A rectifier's four disc diodes are squeezed between two steel clamp plates that four M10 screws pull together. The copper at the top and the bottom of the stack belongs to opposite ends of a transformer winding, 20.8 V apart, and the steel must not join them. One insulating sheet lies at each end of the stack, between the copper and two steel pressure pads, so 60 are needed a year. From the middle of the sheet, the pads are 60 mm across and 38 mm to each side, each pressing with 24 kN through a 59 mm face; the screws stand 100 mm to each side and 32 mm to front and rear. The copper is water-cooled, and a thermostat stops welding at 70 °C. The sheet must keep its place in service.

The voltage is low, but a steel path from end to end would short the transformer. What matters is a sheet that doesn't crush or creep under steady pressure: 24,000 / 2,734 mm² = 8.8 MPa under each pad. Phenolic laminate bears that easily at 70 °C. It is routed from 3 mm sheet, which needs no tool of its own.

- Three millimetres is far more than 20.8 V needs electrically; it gives a sheet that survives handling and a stray chip.
- At 230 x 92 mm it reaches 16 mm past the pads at front and rear, so dirt has a long way to creep from copper to steel.
- Four 11 mm holes let the clamp screws hold it in position, so it needs no glue or pins.
- The corners have a 4 mm radius.

Heat leaves through the cooled copper, so the laminate's poor conduction does no harm here.

CAD program (OpenSCAD, mm):

```openscad
// Clamp insulator.

$fn = 96;

eps = 0.01;

LAMINATE = 3;
CLEAR_M10 = 11;
CLAMP_PLATE = [230, 92];
CLAMP_SCREWS = [for (i = [1, -1], j = [1, -1]) [i * 200 / 2, j * 64 / 2]];

size = CLAMP_PLATE;
t = LAMINATE;
holes = CLAMP_SCREWS;
d = CLEAR_M10;
radius = 4;

module centred(size, radius) {
    offset(r = radius)
        square([size[0] - 2 * radius, size[1] - 2 * radius], center = true);
}

module drill(d, depth, places) {
    for (p = places)
        translate([p[0], p[1], -eps])
            cylinder(d = d, h = depth + 2 * eps);
}

difference() {
    linear_extrude(height = t)
        centred(size, radius);
    drill(d, t, holes);
}
```
